A small dish turns under a clear bubble on the roof of our toy rover, at 13 rpm. It should read as a radar from across a room. Nobody can touch it once the bubble is glued on.

It goes on the arm of a mast. Take the arm's end face as datum, with z along the dish's axis, which points 27 degrees above the horizontal. A peg 2.4 mm across stands 2.7 mm out of that face to hold the dish. The bubble's inside is a sphere of 27.5 mm radius, centred 4.6 mm behind the datum and 2.1 mm below the axis; stay at least 2 mm clear of it at every angle. Keep it light. We make 50,000 a year.

Looks and clearance decide this part, since it carries only itself. I mould it in ABS, parted at the rim so that the line doesn't show on the face.

The dish is 32 mm across, and its rim ends 10 mm in front of the seat. Its upper edge is the closest point to the bubble and still has about 4 mm. The shell is about 1.4 mm thick from the middle to the rim, which keeps it light.

Behind it a 5 mm hub stands on the arm's face. Its blind bore is 2.45 mm across and 2.8 mm deep, so the peg enters with 0.05 mm of play and leaves 0.1 mm at the bottom for glue. A chamfer leads the peg in. A 2 mm pin in the middle rises 7 mm from the bowl as the feed horn, and draws along the same axis.

CAD program (FreeCAD, mm):

```python
"""Radar dish."""

import math

import FreeCAD as App
import Part
from FreeCAD import Vector

DRAFT = 1
DISH_D = 32
DISH_DEPTH = 6
DISH_HUB = 3
MAST_PEG_D = 2.4


def drafted(d, z0, z1, draft=DRAFT, edge=0):
    """A disc raised or sunk from z0 to z1; it narrows by the draft and its far edge is rounded."""
    height = abs(z1 - z0)
    far_r = d / 2 - height * math.tan(math.radians(draft))
    axis = Vector(0, 0, 1 if z1 > z0 else -1)
    block = Part.makeCone(d / 2, far_r, height, Vector(0, 0, z0), axis)
    if edge:
        far_edges = [e for e in block.Edges if abs(e.CenterOfMass.z - z1) < 0.01]
        block = block.makeFillet(edge, far_edges)
    return block


def bowl(z0, x1, z1):
    """A ball that rests on z0 on the axis and has the radius x1 at the height z1."""
    h = z1 - z0
    r = (x1**2 + h**2) / (2 * h)
    return Part.makeSphere(r, Vector(0, 0, z0 + r))


rim = DISH_HUB + DISH_DEPTH
front = bowl(DISH_HUB + 1, DISH_D / 2 - 0.8, rim + 1)
back = bowl(DISH_HUB - 0.4, DISH_D / 2, rim - 0.1)
dish = Part.makeCylinder(DISH_D / 2, rim + 1).common(back).cut(front)

dish = dish.fuse(drafted(MAST_PEG_D + 2.6, DISH_HUB + 0.3, 0))
dish = dish.fuse(drafted(2, DISH_HUB + 0.8, rim + 2, 2, 0.5))  # feed horn
dish = dish.removeSplitter()

# countersunk hole for the mast peg, from below
sink_r = MAST_PEG_D / 2 + 0.325
dish = dish.cut(Part.makeCylinder(MAST_PEG_D / 2 + 0.025, DISH_HUB - 0.2))
dish = dish.cut(Part.makeCone(sink_r, 0, sink_r))

result = dish
Part.show(result)
```
